- Level shaft through a sealed drum. It tilts 30 kg of cameras that hang on two discs outside.
- Datum: the drum's middle, in mm.
- Discs: 24 thick, from 106 to 130 on each side, bore 25.04, keyway 8 wide. A 6 mm plate with a central 9 mm hole lies on each outer face.
- Bearings 6205, bore 25, inner sides at ±80. Lip seals run on 25 mm from 96.5 to 103.5.
- Worm wheel: bore 30, keyway 8 wide, hub from 52 to 72 on the left. A KM6 nut, M30 x 1.5, clamps it from the drum's middle.
- Torque 35 N m, 65 at peak. On rough ground one disc may carry 440 N, acting 246 from the middle.
- Rain outside the seals. 10 a year.

The ends stand in the rain and carry seals, so the shaft is 303 stainless, which also turns well. It is 260 mm long and ends flush with the discs' outer faces, where M8 threads, 20 mm deep, take a screw through each plate.

Diameters fall from a 36 mm collar toward both ends, so everything goes on from an end. The collar, at 72 mm, stops the wheel. The wheel's seat is 29.98 mm, followed by the M30 thread and a 28 mm middle that lets the nut pass. Both journals are 25.01 mm. Their shoulders are 159.7 mm apart, 0.3 less than the bearings, so that closing the drum does not squeeze them.

Keys carry the torque. The disc keys' seats start at 110 mm, outside the seals' tracks. At the bearing, 440 N x 158 mm = 70 N m gives 46 MPa in 25 mm. Turning is between chuck and centre, as the shaft is slender.

CAD program (CadQuery, mm):

```python
"""Tilt shaft. It lies along z, which points left; z = 0 is the worm wheel's middle, 58 left of the drum's middle."""

import cadquery as cq


def both(size):
    return (-size, size)


DRIVE_FACE = 22
HUB_TOP = 14
WHEEL_BORE = 30
TILT_JOURNAL = 25.01
KEY_W = 8
KEY_LONG = 16
KEY_SEAT_DEEP = 4
TILT_WHEEL_Y = 58
DISC_YS = (106, 130)


def drill(z, way, d, depth):
    return cq.Workplane("XY", origin=(0, 0, z)).circle(d / 2).extrude(way * depth)


def turned(profile):
    """A profile of (radius, z), revolved about z."""
    return cq.Workplane("XZ").polyline(profile).close().revolve(360, (0, 0, 0), (0, 1, 0))


KEY_Z = 5


def key_seat(d, z):
    return cq.Workplane("YZ", origin=(d / 2 - KEY_SEAT_DEEP, 0, z)).slot2D(KEY_LONG, KEY_W, 90).extrude(6)


COVER_Y = TILT_WHEEL_Y + DRIVE_FACE
THREAD_END, THREAD_RELIEF = -16, (-7, -4)
WHEEL_SEAT_PROFILE = [(14, THREAD_END), (15, THREAD_END + 1), (15, THREAD_RELIEF[0]), (13.8, THREAD_RELIEF[0]), (13.8, THREAD_RELIEF[1]), (14.99, THREAD_RELIEF[1])]
TILT_ENDS = [y - TILT_WHEEL_Y for y in both(DISC_YS[1])]
TILT_KEY_ZS = [y - TILT_WHEEL_Y for y in both(sum(DISC_YS) / 2)]
TILT_SHAFT_PROFILE = [(0, TILT_ENDS[0]), (12, TILT_ENDS[0]), (TILT_JOURNAL / 2, TILT_ENDS[0] + 1), (TILT_JOURNAL / 2, -COVER_Y - TILT_WHEEL_Y + 0.3), (14, -COVER_Y - TILT_WHEEL_Y + 0.3), *WHEEL_SEAT_PROFILE,
                      (14.99, HUB_TOP), (18, HUB_TOP), (18, DRIVE_FACE - 2), (16, DRIVE_FACE), (TILT_JOURNAL / 2, DRIVE_FACE), (TILT_JOURNAL / 2, TILT_ENDS[1] - 1), (12, TILT_ENDS[1]), (0, TILT_ENDS[1])]

shaft = turned(TILT_SHAFT_PROFILE).cut(key_seat(WHEEL_BORE, KEY_Z))
for z, end, way in zip(TILT_KEY_ZS, TILT_ENDS, (1, -1)):
    shaft = shaft.cut(key_seat(25, z)).cut(drill(end, way, 8, 20))

result = shaft
```
